At each end of a solar panel's circuit, a conductor in the 7 mm gap between two rows of cells collects 13.2 A from 32 leads, 16 from each side, and takes it out through the rear to a terminal in a junction box. With x from the box's centre along the gap and heights to the rear from the cells' front face, the leads lie at height 0 from x = 11 to 173 mm, the backsheet starts at 0.56 mm, and the terminal's rear face is at 8.17 mm, starting at x = 9 mm; the way out is a slit from x = 3.5 to 9.5 mm, 8 mm wide. The box, with its terminal fitted, is lowered over the conductor after lamination, before the joint is made from above; one million are needed a year, for 25 years at -40 to +85 °C.

This conductor has to lie flat among the cells, yet end on top of a terminal that arrives later. I use tinned copper strip, 4 x 0.4 mm, cut from the spool and bent. Its width leaves 1.5 mm to the cells on each side, and its thickness fits in front of the backsheet.

The current builds up evenly along the 162 mm of leads. Their 1.7 mΩ of strip therefore loses about 13.2² x 0.0017 / 3 = 0.1 W. The flat part ends at x = 175 mm, 2 mm past the last lead.

The tail rises at x = 6.5 mm, in the middle of the slit. While upright it stands 2.3 mm clear of the terminal's edge, so the box can come down over it. It is then folded outward to x = 14.5 mm and laps the terminal by 5.5 mm, open to the soldering iron. Both bends have a 0.6 mm inside radius, one and a half times the thickness.

The model, in FreeCAD:

```python
"""Outer ribbon. X counts from the box's centre; Z = 0 is the middle of the strip's thickness, 0.2 mm to the rear of the cells' front face."""

import math
import FreeCAD as App
import Part
from FreeCAD import Vector

CELL_W = 182
CELL_T = 0.13
GAP = 2
RIBBON_W, RIBBON_T, RIBBON_R = 4, 0.4, 0.8
RIBBON_REACH = 83  # from the middle of a string
PITCH_X = CELL_W + GAP
GLASS_T = 3.2
FILM_T, BACKSHEET_T = 0.5, 0.3
LIP_T = 2.2
SEAL_T = 0.5
Z_GLASS = LIP_T + SEAL_T
Z_FILM = Z_GLASS + GLASS_T
Z_REAR_FILM = Z_FILM + FILM_T
Z_CELL = Z_REAR_FILM - CELL_T / 2  # the cells sink half their thickness into each of the two films, which melt round them
Z_BACKSHEET = Z_REAR_FILM + FILM_T
Z_REAR = Z_BACKSHEET + BACKSHEET_T
BED_T = 1
TERMINAL_T = 0.8
TERMINAL_Z = 5.5
TAIL_X, TAIL_FOLD = 6.5, 8
PLATE_TOP = TERMINAL_Z + TERMINAL_T
Z_RIBBON = Z_CELL + RIBBON_T / 2
Z_BOX = Z_REAR + BED_T
TAIL_H = Z_BOX + PLATE_TOP + RIBBON_T / 2 - Z_RIBBON
OUTER_RIBBON_END = PITCH_X / 2 + RIBBON_REACH


def outer_ribbon_path(folded):
    """The tail stands upright until its box is on, and is then folded onto the terminal."""
    tip = [Vector(TAIL_X + TAIL_FOLD, 0, TAIL_H), Vector(TAIL_X, 0, TAIL_H)]
    upright = [Vector(TAIL_X, 0, TAIL_H + TAIL_FOLD - (2 - math.pi / 2) * RIBBON_R)]
    return (tip if folded else upright) + [Vector(TAIL_X, 0, 0), Vector(OUTER_RIBBON_END, 0, 0)]


def edges_at(shape, points):
    """The edges across the ribbon whose middles are at the points."""
    return [e for e in shape.Edges if any(e.CenterOfMass.distanceToPoint(p) < 1e-4 for p in points)]


folded = True
path = outer_ribbon_path(folded)

# every bend is square and turns the same way, so the normals all point to the inside of the bends
normals = [(b - a).normalize().cross(Vector(0, 1, 0)) for a, b in zip(path, path[1:])]
steps = [normals[0]] + [m + n for m, n in zip(normals, normals[1:])] + [normals[-1]]
inner = [p + s * (RIBBON_T / 2) for p, s in zip(path, steps)]
outer = [p - s * (RIBBON_T / 2) for p, s in zip(path, steps)]

profile = Part.Face(Part.makePolygon(inner + outer[::-1] + [inner[0]]))
profile.translate(Vector(0, -RIBBON_W / 2, 0))
ribbon = profile.extrude(Vector(0, RIBBON_W, 0))
ribbon = ribbon.makeFillet(RIBBON_R - RIBBON_T / 2, edges_at(ribbon, inner[1:-1]))
ribbon = ribbon.makeFillet(RIBBON_R + RIBBON_T / 2, edges_at(ribbon, outer[1:-1]))

result = ribbon
Part.show(result)
```
